A vehicle's sheet-steel bumper stands in front of its nose, and the gap between them needs a cover on top that also ties the bumper's upper edge together. Take the bumper's front face and top edge as datum. Its outer outline is 1,189 mm wide with 105 mm corners at 45°, 3.5 mm bend radii, and sides that run back 300 mm. The nose skin starts 40 mm back and is 1,170 mm wide, with 100 mm corners. A panel edge hangs 4.5 mm above the bumper's top. Rain and road salt reach it; 200 are made a year.

Folding this cover from the bumper itself would need a lip that is mitred at all four bends. A separate flat piece avoids that: it is laser-cut from 1.5 mm DC01, laid on the bumper's top edge and welded there, then coated with it. Paint thins on a sharp edge and salt starts rust there, so the cut edges, drawn square, are brushed to a 0.3 mm radius before coating.

The outer edge follows the bumper's outline, including the 3.5 mm bend radii, so nothing overhangs. The inner edge keeps at least 1 mm from the nose skin. That makes the piece 39 mm deep across the front, about 30 mm at the corners and 8.5 mm along the sides.

Lying flat, the wide front strip stiffens the bumper's edge against a push from ahead. At 1.5 mm thick it leaves 3 mm below the panel above. One U-shaped piece has no joints across the front.

The part in OpenSCAD (millimetres):

```openscad
// Bumper ledge.
//
// x runs back, z up, and y = 0 is the vehicle's centre plane.
// The bumper's front face lies at x = -740, its top edge at z = 560.5.

$fn = 96;
eps = 0.01;

HALF = 585;
NOSE = -700;
CORNER = 100;  // 45 degree corners of the nose
SKIN = 1.5;
SKIN_BEND = 2;
BUMPER_X = -740;
BUMPER_HALF = 594.5;
BUMPER_END = -440;
BUMPER_Z = [240, 562];

bend = SKIN_BEND + SKIN;  // outer radius of the bumper's bends

function nose_path(start, half, front, corner) = [
    [start, half],
    [front + corner, half],
    [front, half - corner],
    [front, corner - half],
    [front + corner, -half],
    [start, -half]
];

module ledge_profile() {
    difference() {
        // runs past the end, so that only the nose keeps its rounded corners
        offset(r = bend)
            offset(delta = -bend)
                polygon(nose_path(BUMPER_END + 2 * bend, BUMPER_HALF, BUMPER_X, CORNER + 5));

        polygon(nose_path(BUMPER_END + eps, HALF + 1, NOSE - 1, CORNER));

        // square rear ends
        translate([BUMPER_END, -BUMPER_HALF - 1])
            square([3 * bend, 2 * BUMPER_HALF + 2]);
    }
}

translate([0, 0, BUMPER_Z[1] - SKIN])
    linear_extrude(height = SKIN)
        ledge_profile();
```
